- Job: close the rear of a gripper's air cylinder, and stop its piston at the end of the return stroke.
- Datum: the cylinder body's rear face. The seat is 22 mm across and ends on a shoulder 6 mm in; the bore beyond is 20 mm.
- A circlip for a 22 mm bore holds the cap. Its groove runs from 1.8 to 2.9 mm in. The seat has a lead-in cone in front of the groove and another behind it; each narrows from 22.6 to 22 mm over a length of 0.82 mm.
- The piston meets the cap on a flat boss 11 mm across.
- Air at up to 6 bar, greased, indoors. It must be possible to take it out for service.
- Fifty are needed a year.

Between the groove and the shoulder there is 3.1 mm, and the cap fills it, so the circlip holds it with little slack. The seal has to fit in that thickness. A 1 mm O-ring cord in a groove 1.3 mm wide leaves 0.9 mm of rim on each side. The groove's floor is 20.44 mm across, which squeezes the cord by about a fifth.

Air presses with 0.6 × π/4 × 22² = 228 N. As a disc held at its edge, the cap sees about 1.24 × 0.6 × 11² / 3.1² = 9 MPa. At the end of the return stroke the piston presses instead, with at most 0.6 × π/4 × 20² = 188 N on its 11 mm boss. That gives up to 3 × 188 / (2π × 3.1²) × (1.3 × ln 2 + 0.96) = 17 MPa. The hole for the pulling thread, in the middle of the outer face, can double that at its edge, to 34 MPa. Aluminium 6061-T6 yields at 240 MPa or more, so it is ample. It is turned from bar, parted off and faced, drilled and tapped, then anodised. The outside is 21.94 mm, which leaves 0.06 mm of play, and the edge that goes in first has a small lead-in. The inner face is plain, as the piston's boss needs only a flat to land on. With a plain outer face too, the cap couldn't be taken out for service: with the circlip off it still sits 2.9 mm deep, held by its seal, with 0.03 mm around it and nothing to pull on. So the middle of its outer face has a blind M3 thread for a pulling screw, cut with a bottoming tap in a flat-bottomed hole 2.5 mm across and 2.1 mm deep, which leaves 1 mm of floor to keep the air in.

The part in CadQuery (millimetres):

```python
"""Rear cap. z = 0 is its inner face, on the shoulder 6 mm in from the body's rear face; z runs rearward, out of the body."""

import cadquery as cq

EDGE = 0.3  # broken edges and lead-ins
MOUTH = 0.2  # what the lead-in takes off the diameter
PLAY = 0.06  # running fits, and anodised pilots and caps; taken off the inner piece
GLAND_W = 1.3  # groove for a 1 mm O-ring cord
GLAND_DEPTH = 0.78  # a fifth of squeeze, with the play of the fit

CAP_SEAT_D, CAP_SEAT_END = 22, 6
CAP_CLIP_SLOT, CAP_CLIP_AT = 1.1, 1.8  # DIN 472 22 x 1
CAP_FACE = CAP_CLIP_AT + CAP_CLIP_SLOT
CAP_T = CAP_SEAT_END - CAP_FACE
PULL_CORE, PULL_FLOOR = 2.5, 1  # flat-bottomed hole, tapped M3 for a pulling screw, and what is left under it


def round_body(points):
    """A solid turned about z from (diameter, z) corners."""
    return (
        cq.Workplane("XZ")
        .polyline([(d / 2, z) for d, z in points])
        .close()
        .revolve(360, (0, 0, 0), (0, 1, 0))
    )


def gland(outer, root, middle, width=GLAND_W):
    """The four corners of an O-ring groove, with z rising."""
    return [(outer, middle - width / 2), (root, middle - width / 2), (root, middle + width / 2), (outer, middle + width / 2)]


def plug_outside(seat, length):
    """A cap or bush for that seat, with a lead-in at z = 0."""
    d = seat - PLAY
    return [(d - MOUTH, 0), (d, EDGE), (d, length)]


cap = (
    round_body([(0, 0), *plug_outside(CAP_SEAT_D, CAP_T), (0, CAP_T)])
    .faces(">Z")
    .workplane(origin=(0, 0, CAP_T))
    .hole(PULL_CORE, CAP_T - PULL_FLOOR)
)

# the groove is a ring: its profile stands clear of the axis
cap = cap.cut(round_body(gland(CAP_SEAT_D, CAP_SEAT_D - 2 * GLAND_DEPTH, CAP_T / 2)))

result = cap
```
